Under a cargo helicopter's engine rails hangs a plate with the load release. Four of these posts, on a 300 x 200 mm pattern, keep the two apart. Taking the rails' underside as zero, the plate's upper face lies 31 mm below. The rail is 4 mm thick and the plate 6 mm, both with 9 mm holes. With the plate off, customers screw their own equipment to the posts with M8 screws. The load of 500 N may jerk to double, so each post sees 250 N of pull, in rain and oil mist. That makes 240 posts a year.

The pull is tiny: around an M8 thread, a 16 mm bar keeps 151 mm² of metal, which 250 N loads with under 2 MPa. The diameter is chosen for its end faces instead, which must bear well outside a 9 mm hole and keep the plate from rocking.

I turn it from 6061 bar, 31 mm long to fill the gap, and anodise it against rain. Bar work needs no tooling at a few hundred a year. The M8 thread runs right through, so it is tapped in one pass and the post has no wrong way up. An M8 x 16 through the rail enters 12 mm, and an M8 x 20 through the plate enters 14. Together that is 26 of the 31 mm, so these two never meet. A customer's own screw can: the upper one leaves 31 - 12 = 19 mm free, and a screw that goes in so far butts against it and feels tight while the equipment hangs loose. Customers must be told to let theirs enter 12 to 17 mm.

The part in CadQuery (millimetres):

```python
"""Cargo post. Its lower end is z = 0, on the plate's upper face, and the rails' underside is z = 31. FOOT_Z, RAIL_TOP and CARGO_Z are heights above the ground."""

import cadquery as cq


def post(d, length, m, edge=0.5):
    """A round spacer, tapped right through."""
    return (
        cq.Workplane("XY")
        .circle(d / 2)
        .extrude(length)
        .edges("%CIRCLE")
        .chamfer(edge)
        .faces(">Z")
        .workplane(origin=(0, 0, length))
        .hole(m)
    )


FOOT_Z, MOUNT_HEIGHT = 560, 20
RAIL_TOP = FOOT_Z - MOUNT_HEIGHT
CARGO_Z, CARGO_T = 499, 6
CARGO_POST = (16, RAIL_TOP - 4 - CARGO_Z - CARGO_T, 8)

result = post(*CARGO_POST)
```
